Elbow of a 5 kg welding robot. It swings between two cheeks 128 mm apart and carries the forearm's roll drive. Datum: middle of the elbow axis; x right, f forward, z up, in mm.

- Right: reducer flange 107, seated at x 42; body 86; twelve M4 on 97. Peak 160 N m.
- Left, at x −62: hollow journal in an 86 bore, six M3 on 96.5; 6 mm gauge-pin hole at f 52, z −27.
- A 60 mm square motor lies on this axis.
- Roll axis along f at z 45: reducer flange 84, seated at f 92; body 64; eight M4 on 74. Peak 34 N m.
- Roll motor, 40 square, from f −55 to 37, 29 left of the roll axis and 24 above it; it must come out with the arm assembled.
- Stop dog at x 62: two M6 at radius 88, 13° and 25° forward of the top.
- M6 lifting eye at x 18, f 72, z 110.
- Welding fume outside.
- 120 a year.

Two crossing drives need true seats inside one closed, odd-shaped shell. A sand casting in A356 gives that shell, and at 120 a year a pattern pays where a die wouldn't. The walls are about 6 mm.

The housing is 124 mm wide, which leaves 2 mm to each cheek. The reducer's body bore and the journal's bore are both 86 mm, so one boring bar reaches both from the right and they come out in line. At 160 N m each reducer screw carries 160 / 0.0485 / 12 = 275 N.

The roll reducer sits 12 mm behind the milled front face. The top is cut off on a plane that falls 30° toward the back. Through that opening the roll motor goes in and out, and four M3 threads take a lid against the fume. Stop dog, gauge pin and lifting eye each get a thickened pad, because the wall alone is too thin for their holes. The eye's hole is 16 mm deep, so its pad reaches 20 mm below the seat: with a pad of 14 the hole would open into the housing, and let the fume in whenever the eye is out. An M6 x 10 screw then only keeps the thread clean.

The model, in FreeCAD:

```python
"""Elbow housing. The elbow axis, J3, runs along x through the origin; forward is -y, and z is up."""

import math
import FreeCAD as App
import Part
from FreeCAD import Vector

ROLL_OFFSET = 45


class ELBOW_GEAR:
    od = 107
    pcd = 97
    n = 12
    m = 4
    body = 86
    pilot = 10
    outz = 20


class ROLL_GEAR:
    od = 84
    pcd = 74
    n = 8
    m = 4
    body = 64


class ELBOW_BEARING:
    od = 106


class J3:
    gear = ELBOW_GEAR
    bearing = ELBOW_BEARING
    half = 62
    sleeve = 86
    sleeve_pcd = 96.5
    zero = (-52, -27)


TRUNNION_SCREWS = 6


class ZERO_PIN:
    d = 6.02
    deep = 6
    boss = 16


class ZERO_NOTCH:
    wide = 4
    deep = 1.5


STOCK = 2.5
DRAFT = 1.2
WALL = 6
ELBOW_ROWS = [(-71, 22, 74, 45, 4), (-68, 12, 82, 53, 4), (-60, 0, 91, 58, 4.5), (-40, -26, 99, 60, 4.5), (0, -50, 111, 60, 4.5), (55, -34, 116, 60, 4.5), (80, -17, 109, 57, 4), (104, -7, 97, 52, 3.5), (112, -6, 96, 51, 3.5)]
ELBOW_R, ELBOW_FRONT, ROLL_SEAT = 62, 104, 92
LID_TILT, LID_OUT, LID_SCREWS = 30, 73, [(-20, 89), (20, 89), (-36, -28), (36, -28)]
EYE_SEAT = (18, 72, 110)  # thread for a lifting eye: across, ahead, height


class DOG:  # J3's stop, by its angles forward of the housing's top
    inner = 79
    outer = 97
    screws = (13, 25)


ROLL_ZERO = 54  # radius of the zero notch
X = Vector(1, 0, 0)
Y = Vector(0, 1, 0)
Z = Vector(0, 0, 1)


def facing(origin, normal, x):
    """The placement at origin whose z looks along normal, with its own x along x."""
    return App.Placement(origin, App.Rotation(x, normal.cross(x), normal, "ZXY"))


def side(x):
    """The outward plane of the right or left face at x; its x is Y. Its y is Z on the right and -Z on the left."""
    return facing(Vector(x, 0, 0), X if x > 0 else -X, Y)


def across(y, z=0):
    """The middle plane, with its origin at that y and z."""
    return facing(Vector(0, y, z), X, Y)


def polar(r, angle):
    return r * math.cos(math.radians(angle)), r * math.sin(math.radians(angle))


def about(angle, r):
    """(y, z) from a cross axis: r out at that angle forward of upright."""
    up, out = polar(r, angle)
    return -out, up


def circle_of(pcd, n, start=0):
    return [polar(pcd / 2, start + k * 360 / n) for k in range(n)]


def flipped(spots):
    return [(x, -y) for x, y in spots]


def block(x0, x1, y0, y1, z0, z1):
    return Part.makeBox(x1 - x0, y1 - y0, z1 - z0, Vector(x0, y0, z0))


def rod(d, z0, z1, plane, x=0, y=0):
    return Part.makeCylinder(d / 2, z1 - z0, Vector(x, y, z0)).transformed(plane.toMatrix())


def turned(points, plane):
    """A body of revolution about the plane's normal, through (diameter, z)."""
    half = Part.Face(Part.makePolygon([Vector(d / 2, 0, z) for d, z in points + points[:1]]))
    return half.revolve(Vector(0, 0, 0), Z, 360).transformed(plane.toMatrix())


def holes(plane, spots, d, depth):
    """Holes from the plane down into the part."""
    return [rod(d, -depth, 0, plane, *spot) for spot in spots]


def seat(plane, d, depth, lead=0.5):
    """A bore with its lead-in chamfer."""
    return turned([(0, 0), (d + 2 * lead, 0), (d, -lead), (d, -depth), (0, -depth)], plane)


def notch(plane, r, angle, wide=ZERO_NOTCH.wide, deep=ZERO_NOTCH.deep):
    """A milled notch from r out through the rim. Two that meet across a joint mark its zero."""
    slot = block(r, r + 15, -wide / 2, wide / 2, -deep, 0)
    slot = slot.makeFillet(1.7, [e for e in slot.Edges if abs(e.CenterOfMass.z + deep / 2) < 1e-6])
    turn = App.Placement(Vector(0, 0, 0), App.Rotation(Z, angle))
    return slot.transformed((plane * turn).toMatrix())


def spline(points, start, end):
    """The cubic spline through points at even parameters, with these derivatives at its ends."""
    n = len(points) - 1
    a, b = [0], [start]
    for k in range(1, n):
        a.append(1 / (4 - a[-1]))
        b.append(((points[k + 1] - points[k - 1]) * 3 - b[-1]) * a[-1])
    ways = [end]
    for k in range(n - 1, -1, -1):
        ways = [b[k] - ways[0] * a[k]] + ways
    poles = [points[0], points[0] + ways[0] / 3]
    for k in range(1, n):
        bend = (points[k + 1] - points[k]) * 3 - ways[k] * 2 - ways[k + 1]
        poles.append(points[k] - bend / 3)
    poles += [points[n] - ways[n] / 3, points[n]]
    curve = Part.BSplineCurve()
    curve.buildFromPolesMultsKnots(poles, [4] + [1] * (n - 1) + [4], [float(k) for k in range(n + 1)], False, 3)
    return curve.toShape()


def section(along, low, high, width, n, slope):
    """The outline across the link; n is 2 for an ellipse and 8 for a rounded square. Both halves lean in from x = 0 by slope."""
    middle, half, edges = (low + high) / 2, (high - low) / 2, []
    for out in (-width, width):
        lean = min(slope * abs(out), 0.6 * half)
        turns = [k * math.pi / 400 for k in range(401)]
        rise = [abs(math.sin(t)) ** (2 / n) if 0 < k < 400 else 0 for k, t in enumerate(turns)]
        fine = [Vector(out * r, -along, middle + (half - lean * r) * math.copysign(abs(math.cos(t)) ** (2 / n), math.cos(t))) for t, r in zip(turns, rise)]
        run = [0]
        for a, b in zip(fine, fine[1:]):
            run.append(run[-1] + (b - a).Length)
        points, i = [fine[0]], 0
        for k in range(1, 18):
            s = run[-1] * k / 18
            while run[i + 1] <= s:
                i += 1
            points.append(fine[i] + (fine[i + 1] - fine[i]) * ((s - run[i]) / (run[i + 1] - run[i])))
        points.append(fine[-1])
        size = run[-1] / 18 / math.hypot(lean, out)
        edges.append(spline(points, Vector(out, 0, -lean) * size, Vector(-out, 0, -lean) * size))
    return Part.Wire(edges)


def even(rows):
    """Rows at even steps, on curves that pass through the given ones and never overshoot them."""
    steps = [math.hypot(b[0] - a[0], max(abs(v - u) for u, v in zip(a[1:4], b[1:4]))) for a, b in zip(rows, rows[1:])]
    rates = [[(v - u) / h for u, v in zip(a, b)] for a, b, h in zip(rows, rows[1:], steps)]
    slopes = [rates[0], *([2 * p * q / (p + q) if p * q > 0 else 0 for p, q in zip(a, b)] for a, b in zip(rates, rates[1:])), rates[-1]]
    out, count = [], min(max(round(sum(steps) / 13), 22), 44)
    for i in range(count):
        s, k = i * sum(steps) / (count - 1), 0
        while k < len(steps) - 1 and s > steps[k]:
            s, k = s - steps[k], k + 1
        t, h = s / steps[k], steps[k]
        out.append([(1 + 2 * t) * (1 - t) ** 2 * a + t * (1 - t) ** 2 * h * p + t * t * (3 - 2 * t) * b + t * t * (t - 1) * h * q for a, b, p, q in zip(rows[k], rows[k + 1], slopes[k], slopes[k + 1])])
    return out


def flowing(rows, wall=0):
    """A smooth link through rows of (along, low, high, half width, fullness), or with wall the room inside it."""
    def slope(k, i):
        a, b = rows[max(k - 1, 0)], rows[min(k + 1, len(rows) - 1)]
        return min(abs((b[i] - a[i]) / (b[0] - a[0])), 1.2)

    laid = [(r[0], *(r[i] + way * wall * math.hypot(1, slope(k, i)) for i, way in ((1, 1), (2, -1), (3, -1))), r[4]) for k, r in enumerate(rows)]
    lean = math.tan(math.radians(1.5))
    return Part.makeLoft([section(*row, lean) for row in even(laid)], True, False, False, 8)


def inner_link_seats(part, j):
    """The reducer's seat on the right of a link's hub, and the trunnion's on the left."""
    g = j.gear
    part = part.cut(seat(side(j.half), g.od + 2, g.outz))
    part = part.cut(seat(side(j.half - g.outz), g.body, g.pilot + 8))
    part = part.cut(holes(side(j.half - g.outz), circle_of(g.pcd, g.n, 15), g.m, 2 * g.m + 1.5))
    part = part.cut(seat(side(-j.half), j.sleeve, 19))
    part = part.cut(holes(side(-j.half), circle_of(j.sleeve_pcd, TRUNNION_SCREWS), 3, 10))
    return part.cut(holes(side(-j.half), flipped([j.zero]), ZERO_PIN.d, ZERO_PIN.deep))


LID_PLANE = facing(Vector(0, *polar(LID_OUT, 90 - LID_TILT)), Vector(0, *polar(1, 90 - LID_TILT)), -X)


def roll_plane(ahead):
    return facing(Vector(0, -ahead, ROLL_OFFSET), -Y, X)


def elbow_skin(wall=0):
    rows = [(r[0] + wall * (r[0] < -50) * (-r[0] - 50) / 21, *r[1:]) for r in ELBOW_ROWS]
    return flowing(rows, wall)


def lid_bosses(low, high, d):
    return [rod(d, low, high, LID_PLANE, *spot) for spot in LID_SCREWS]


DOG_SCREWS = [about(a, (DOG.inner + DOG.outer) / 2) for a in DOG.screws]


def dog_pad(d, x):
    """The outline of the stop's pad at x: a slot of width d around its screws."""
    a, b = [Vector(x, y, z) for y, z in DOG_SCREWS]
    along = (b - a) * (d / 2 / (b - a).Length)
    out = X.cross(along)
    return Part.Wire([
        Part.LineSegment(a - out, b - out).toShape(),
        Part.Arc(b - out, b + along, b + out).toShape(),
        Part.LineSegment(b + out, a + out).toShape(),
        Part.Arc(a + out, a - along, a - out).toShape(),
    ])


def elbow_limits(x):
    """The outline that bounds the skin at x, leaning in from the parting by the draft."""
    lean = abs(x) * math.tan(math.radians(DRAFT))
    front, back = -ELBOW_FRONT - 3.5 + lean, -ELBOW_ROWS[0][0] - 0.1 - lean
    raw_y, raw_z = polar(LID_OUT + 3.5 - lean, 90 - LID_TILT)

    def under_lid(y):
        return Vector(x, y, raw_z + (raw_y - y) * math.tan(math.radians(LID_TILT)))

    start = Vector(x, front, -90 + lean)
    return Part.makePolygon([start, Vector(x, back, -90 + lean), under_lid(back), under_lid(front), start])


def elbow_outside():
    skin = elbow_skin().common(Part.makeLoft([elbow_limits(x) for x in (-70, 0, 70)], True, True))
    hub = turned([(0, -J3.half - STOCK), (2 * ELBOW_R - 2.6, -J3.half - STOCK), (2 * ELBOW_R, 0), (2 * ELBOW_R - 2.6, J3.half + STOCK), (0, J3.half + STOCK)], facing(Vector(0, 0, 0), X, -Z))
    lean = (J3.half + STOCK - 50) * math.tan(math.radians(DRAFT))
    dog = Part.makeLoft([dog_pad(18, 50), dog_pad(18 - 2 * lean, J3.half + STOCK)], True, True)
    pad = turned([(0, -J3.half - STOCK), (ZERO_PIN.boss - 4, -J3.half - STOCK), (ZERO_PIN.boss - 1, 0), (0, 0)], across(*J3.zero))  # pad for the zero hole
    return skin.fuse(hub).fuse(dog).fuse(pad).removeSplitter()


def elbow_cores():
    g, r = J3.gear, ROLL_GEAR
    s = J3.half - g.outz + STOCK
    solid = [block(-70, 70, -130, -ROLL_SEAT + 13, -70, 130), rod(2 * ELBOW_R - 5, 30, 70, across(0)), rod(J3.bearing.od + 2, -70, -50, across(0)), rod(ZERO_PIN.boss - 4, -70, -50, across(*J3.zero)), *lid_bosses(-11, 2, 11)]
    solid += [rod(18, -20, 10, eye), Part.Face(dog_pad(14, 43)).extrude(X * 20)]  # the eye's pad closes its hole, 4 below the end
    core = elbow_skin(WALL).cut(solid)
    core = core.fuse(turned([(0, -92), (J3.sleeve - 2 * STOCK - 2, -92), (J3.sleeve - 2 * STOCK, -49), (106, -46), (110, 0), (108, 26), (g.body - 2 * STOCK, 29), (g.body - 2 * STOCK, s),
                             (g.od + 2 - 2 * STOCK, s), (g.od - 2 * STOCK, 92), (0, 92)], facing(Vector(0, 0, 0), X, Z)))
    core = core.fuse(turned([(0, 60), (r.body + 4, 60), (r.body + 4, ROLL_SEAT - 16), (r.body - 2 * STOCK, ROLL_SEAT - 12), (r.body - 2 * STOCK, ROLL_SEAT + STOCK), (r.od + 2 - 2 * STOCK, ROLL_SEAT + STOCK),
                             (r.od + 2 - 2 * STOCK, ELBOW_FRONT + 28), (0, ELBOW_FRONT + 33)], roll_plane(0)))
    return core.removeSplitter()


r = ROLL_GEAR
eye = facing(Vector(EYE_SEAT[0], -EYE_SEAT[1], EYE_SEAT[2]), Z, X)
elbow = elbow_outside().cut(elbow_cores())
elbow = elbow.cut([block(-80, -J3.half, -80, 80, -80, 110), block(J3.half, 80, -80, 80, -80, 110),
                   block(-70, 70, -130, -ELBOW_FRONT, -70, 130), block(-70, 70, -60, 130, 0, 30).transformed(LID_PLANE.toMatrix())])
elbow = inner_link_seats(elbow, J3)
elbow = elbow.cut(seat(roll_plane(ELBOW_FRONT), r.od + 2, ELBOW_FRONT - ROLL_SEAT))
elbow = elbow.cut(seat(roll_plane(ROLL_SEAT), r.body, 17))
elbow = elbow.cut(holes(roll_plane(ROLL_SEAT), circle_of(r.pcd, r.n, 22.5), r.m, 11.5))
elbow = elbow.cut(notch(roll_plane(ELBOW_FRONT), ROLL_ZERO, 225))
elbow = elbow.cut(holes(side(J3.half), DOG_SCREWS, 6, 14))
elbow = elbow.cut(holes(LID_PLANE, LID_SCREWS, 3, 9))
elbow = elbow.cut(rod(14, 0, 8, eye))
elbow = elbow.cut(holes(eye, [(0, 0)], 6, 16))

result = elbow.removeSplitter()
Part.show(result)
```
